- One of four corner uprights in the welded base of a robot station.
- Heights are from the floor. It stands on a foot plate whose top is at 8 mm and which is anchored to the floor, and carries a ring of rails, 50 mm wide, whose underside is at 635 mm. These are box tube, 40 mm high with 4 mm walls; the long ones join legs 1,000 mm apart, centre to centre.
- Two 40 x 40 mm rails butt against its inner faces between 85 and 125 mm, flush with its outer faces.
- Accessories hang on the outer end face by blind rivet nuts, which need 6 mm holes at 95, 200, 305, 410 and 515 mm.
- Load: 1.5 kN down, and 150 N sideways at the top when the arm brakes. Sway upsets taught positions: 0.1 mm at most.
- Indoors. 40 a year.

Weight hardly matters here: 1.5 kN on about 1,100 mm² of tube is 1.4 MPa. Sway decides the section. Box tube of 100 x 50 x 4 mm has 462,000 mm⁴ about its weaker axis. If neither end could turn, it would give 12 x 210,000 x 462,000 / 627³ = 4,700 N/mm. But the leg is weaker along the long rails, and these bend too: they have 145,000 mm⁴ over 1,000 mm, so k = (145,000 / 1,000) / (462,000 / 627) = 0.197, and a frame on fixed feet keeps (1 + 6k) / (4 + 6k) = 0.42 of that stiffness. This leaves 2,000 N/mm, so 150 N moves the top 0.08 mm. That is within 0.1 mm, but with little to spare, and it counts on a foot plate that is anchored tight to the floor.

The 50 mm side matches the rail above, which therefore covers the tube's open end.

S235 tube is sawn square to 627 mm, the distance from foot plate to rail. The five 6 mm holes go through the outer end wall only. Nothing else is machined; the rails are located in the welding jig, and the leg is powder coated with the finished frame.

CAD program (build123d, mm):

```python
"""Leg. The origin is at its mid-length, 321.5 mm above the floor; z is up, and +x points out of the outer end face."""

from build123d import *

TABLE_T = 15
TABLE_Z = 690
LEG_X, LEG_Y, TUBE_WALL, TUBE_R = 50, 100, 4, 5
RAIL = 40
FOOT_T = 8
FRAME_Z = TABLE_Z - TABLE_T
BAY_Z1 = FRAME_Z - RAIL
LEG_HOLES = range(95, 520, 105)
X, Y, Z = Vector(1, 0, 0), Vector(0, 1, 0), Vector(0, 0, 1)
DOWN = (Align.CENTER, Align.CENTER, Align.MAX)
CUT = Mode.SUBTRACT


def spot(x, y, z, normal=Z, along=None):
    """A place on a face, with its z pointing out of the face."""
    return Location(Plane((x, y, z), x_dir=along or (Y if abs(normal.X) > 0.9 else X), z_dir=normal))


def holes(places, d, depth, above=0):
    with Locations(*(place * Pos(0, 0, above) for place in places)):
        Cylinder(d / 2, depth + above, align=DOWN, mode=CUT)


def outline(points, radius=0):
    """A flat outline; a third number gives a corner its own radius."""
    face = Face(Wire.make_polygon([(p[0], p[1], 0) for p in points]))
    for p in points:
        if r := p[2] if len(p) > 2 else radius:
            face = face.fillet_2d(r, [face.vertices().sort_by_distance((p[0], p[1], 0))[0]])
    return face


def oblong(w, h, radius=0, x=0, y=0):
    return outline([(x + a * w / 2, y + b * h / 2) for a, b in ((-1, -1), (1, -1), (1, 1), (-1, 1))], radius)


def slab(face, z0, z1, at=Location(), mode=Mode.ADD):
    extrude(at * Pos(0, 0, z0) * face, z1 - z0, dir=Plane(at).z_dir, mode=mode)


def box_tube(w, h, length):
    slab(oblong(w, h, TUBE_R), -length / 2, length / 2)
    slab(oblong(w - 2 * TUBE_WALL, h - 2 * TUBE_WALL, TUBE_R - TUBE_WALL), -length / 2, length / 2, mode=CUT)


LEG_L, LEG_MID = BAY_Z1 - FOOT_T, (BAY_Z1 + FOOT_T) / 2

with BuildPart() as leg:
    box_tube(LEG_X, LEG_Y, LEG_L)
    holes([spot(LEG_X / 2, 0, z - LEG_MID, X) for z in LEG_HOLES], 6, TUBE_WALL)  # for the rivet nuts of accessories

result = leg.part
```
